The gripping tool of our manipulator hangs from the wrist by a square post, 60 x 60 mm with a 4 mm wall. Please design the flange at the post's top. Datum is the joint face. Above it, the wrist's flange is 150 mm across, with a centring recess 90 wide and 6 deep and six holes for M10 on a 120 circle. The wrist's lock nut, 58 across, pokes 7.3 mm down past the joint, its washer's tabs reach 62 across, and the 40 mm spindle end comes down 10.3. They stand still while the tool turns, so nothing may touch them. Tool and heaviest load hang on it with 1.4 kN; a 200 N push at the handle adds 100 N m of bending and 90 of twist. One per machine, 60 a year.

The loads are light, so the nut shapes this flange more than strength does. A 68 mm recess, 9 deep from the joint face, leaves 3 mm round the washer's tabs and 1.7 under the nut. Beyond it a 44 mm bore lets the spindle's end pass with 2 mm all round.

That recess runs through the centring pilot, which is 89.85 across and 5 high. The pilot is left as a ring nearly 11 mm thick, stiff enough to turn and to survive handling. The flange is 18 thick, so 9 mm remains behind the recess where the post is welded. Six 11 mm holes on the 120 circle keep the M10 heads clear of the post's corners.

I use S355, plasma-cut and turned. The face and pilot are finished only after the tool is welded, since the tool's squareness to the wrist axis depends on them.

The part in build123d (millimetres):

```python
"""Post flange, drawn upside down: z = 0 is the joint face, and +z points down the post."""

from build123d import *

PILOT_H = 5
PILOT_PLAY = 0.15
KM8 = (40, 1.5, 58, 9, 1.25, 6, 50, 62)
TOOL_FLANGE_D = 150
TOOL_CIRCLE = 120
TOOL_SCREWS = range(0, 360, 60)
TOOL_PILOT = 90
NUT_ROOM = (KM8[7] + 6, 9)
POST_BORE = 44
POST_FLANGE_T = 18
METRIC = {3: (0.5, 2.5, 3.4, 5.5, 2.5, 5.5, 2.4), 4: (0.7, 3.3, 4.5, 7, 3, 7, 3.2), 5: (0.8, 4.2, 5.5, 8.5, 4, 8, 4.7), 6: (1, 5, 6.6, 10, 5, 10, 5.2),
          8: (1.25, 6.8, 9, 13, 6, 13, 6.8), 10: (1.5, 8.5, 11, 16, 8, 16, 8.4), 12: (1.75, 10.2, 13.5, 18, 10, 18, 10.8), 14: (2, 12, 15.5, 21, 12, 21, 12.8),
          16: (2, 14, 17.5, 24, 14, 24, 14.8), 20: (2.5, 17.5, 22, 30, 17, 30, 18)}
CLEAR = {d: row[2] for d, row in METRIC.items()}
DOWN = (Align.CENTER, Align.CENTER, Align.MAX)


def ring(circle, angles, z=0):
    return [Rot(0, 0, a) * Pos(circle / 2, 0, z) for a in angles]


def half_section(*corners):
    """Half a section through the z axis, from (diameter, z) corners; a third figure chamfers that corner."""
    with BuildSketch(Plane.XZ) as section:
        Polygon(*[(c[0] / 2, c[1]) for c in corners], align=None)
        for d, z, size in (c for c in corners if len(c) == 3):
            chamfer(section.vertices().sort_by_distance((d / 2, z, 0))[0], size)
    return section.sketch


def bore(d, depth):
    """A blind hole, down from the current places."""
    Cylinder(d / 2, depth, align=DOWN, mode=Mode.SUBTRACT)


def pilot_flange(d, t, pilot, inside, circle, angles, hole):
    """Its joint face lies on z = 0, with the pilot below."""
    with BuildPart() as flange:
        revolve(half_section((inside, -PILOT_H, 0.5), (pilot, -PILOT_H, 1), (pilot, 0), (d, 0, 1), (d, t, 1), (inside, t, 0.5)), axis=Axis.Z)
        with Locations(*ring(circle, angles)):
            Hole(hole / 2)
    return flange.part


with BuildPart() as flange:
    add(pilot_flange(TOOL_FLANGE_D, POST_FLANGE_T, TOOL_PILOT - PILOT_PLAY, POST_BORE, TOOL_CIRCLE, TOOL_SCREWS, CLEAR[10]))
    with Locations((0, 0, NUT_ROOM[1])):
        bore(NUT_ROOM[0], NUT_ROOM[1] + PILOT_H)

result = flange.part
```
